Twenty hubs a year join the driven wheels of a serving robot to their shafts, passing 12 N m at peak and up to 540 N of wheel load. Measured from the hub's inboard end, the 15 mm shaft ends at 32 mm and carries a 5 × 5 × 22 mm round-ended key, centred at 16 mm and standing 2 mm proud; a 21 mm ring bears on the inboard end, and a 24 mm washer with a screw into the shaft must clamp the outboard end. The wheel has an 8 mm web with a 34 mm bore, its inboard face at 23 mm, and comes off outward after four M6 × 20 screws on a 54 mm circle are undone.

Bore, wheel seat and flange must run true together, which makes this a turned part; I use 6061-T6. The bore is reamed to 15 mm and the keyway broached right through. At 12 N m the key presses with 12,000 / 7.5 = 1,600 N on 2 × 17 mm of flank, or 47 MPa, which the aluminium bears easily.

The hub is 33 mm long, 1 mm past the shaft's end, so the washer clamps the hub and not the shaft. A pilot just under 34 mm carries the wheel's weight, so the screws only clamp. It stands 10 mm proud of the flange, 2 mm more than the web, with a chamfer to help the wheel on.

The flange is 12 mm thick because a 20 mm screw has that much left after the web: two diameters of M6 thread, which suits aluminium. At 70 mm across it keeps 5 mm of metal outside the threads.

The part in OpenSCAD (millimetres):

```openscad
// Wheel hub.

$fn = 96;

LEAD_IN = 0.5;
WHEEL_PCD = 54;
WHEEL_BEARING = [15, 35, 11, 21.4];  // 6202: bore, outside, width, inner ring
HUB_L = 33;
HUB_D = 34;
HUB_FLANGE_D = 70;
HUB_FLANGE = [11, 23];
KEY = 5;
eps = 0.01;

// A turned solid from its profile of [diameter, z].
module round_part(profile) {
    rotate_extrude()
        polygon([for (p = profile) [p[0] / 2, p[1]]]);
}

// Children repeated around a circle.
module circle_of(diameter, count = 4, start = 45) {
    for (k = [0 : count - 1])
        rotate([0, 0, start + k * 360 / count])
            translate([diameter / 2, 0, 0])
                children();
}

HUB_PROFILE = [
    [HUB_D, 0],
    [HUB_D, HUB_FLANGE[0]],
    [HUB_FLANGE_D, HUB_FLANGE[0]],
    [HUB_FLANGE_D, HUB_FLANGE[1]],
    [HUB_D - 0.05, HUB_FLANGE[1]],
    [HUB_D - 0.05, HUB_L - LEAD_IN],
    [HUB_D - 1.05, HUB_L]
];
HUB_KEYWAY = WHEEL_BEARING[0] / 2 + 2.3;

difference() {
    round_part(concat([[WHEEL_BEARING[0], 0]], HUB_PROFILE, [[WHEEL_BEARING[0], HUB_L]]));

    translate([0, -KEY / 2, -eps])
        cube([HUB_KEYWAY, KEY, HUB_L + 2 * eps]);

    circle_of(WHEEL_PCD)
        translate([0, 0, HUB_FLANGE[0] - eps])
            cylinder(d = 6, h = HUB_FLANGE[1] - HUB_FLANGE[0] + 2 * eps);  // M6
}
```
